The motor's power receptacle sits on top of a small cast terminal box, and coolant must not get in between. Please design the seal.

From the receptacle's centre: its flange is 41.3 mm square, with four 3 mm screws at the corners of a 31.75 mm square. Below the flange its body is 31 mm in diameter and drops into a 33 mm bore. The box's top is flat, machined and 42 mm square.

The joint sees coolant splash and oil mist, and the metal may reach 90 °C. The receptacle is lifted off now and then for service, so the seal should come away whole and go back in place without fuss. One a motor, 1,500 a year.

Both faces are flat, so a flat gasket will do, cut on a steel-rule die. NBR resists coolant and oil and bears 90 °C. It is 1.5 mm thick and meant to be squeezed by a fifth, to 1.2 mm, which takes up small errors in the cast top and the thin flange.

The outline is 42.3 mm square with 2 mm corners, 0.5 mm past the flange on every side, so a slightly shifted gasket still covers the joint. The 32 mm hole clears the receptacle's body by 0.5 mm all round, and so the body centres it. At the narrowest place just over 4 mm of rubber is pressed between flange and box.

Four 3.2 mm holes pass the screws. They keep the gasket square while the receptacle is set down, and nearly 5 mm of rubber remains between each one and the centre hole.

The model, in CadQuery:

```python
"""Power gasket."""

import cadquery as cq

GASKET_T = 1.5
POWER = dict(flange=41.3, holes=31.75, back=31)


def shell_holes(shell, x):
    return [(x + a * shell["holes"] / 2, b * shell["holes"] / 2) for a, b in ((1, 1), (-1, 1), (-1, -1), (1, -1))]


shell = POWER

gasket = (
    cq.Workplane("XY")
    .rect(shell["flange"] + 1, shell["flange"] + 1)
    .extrude(GASKET_T)
    .edges("|Z")
    .fillet(2)
)
bore = cq.Workplane("XY").circle(shell["back"] / 2 + 0.5).extrude(GASKET_T)
screws = cq.Workplane("XY").pushPoints(shell_holes(shell, 0)).circle(1.6).extrude(GASKET_T)

result = gasket.cut(bore).cut(screws)
```
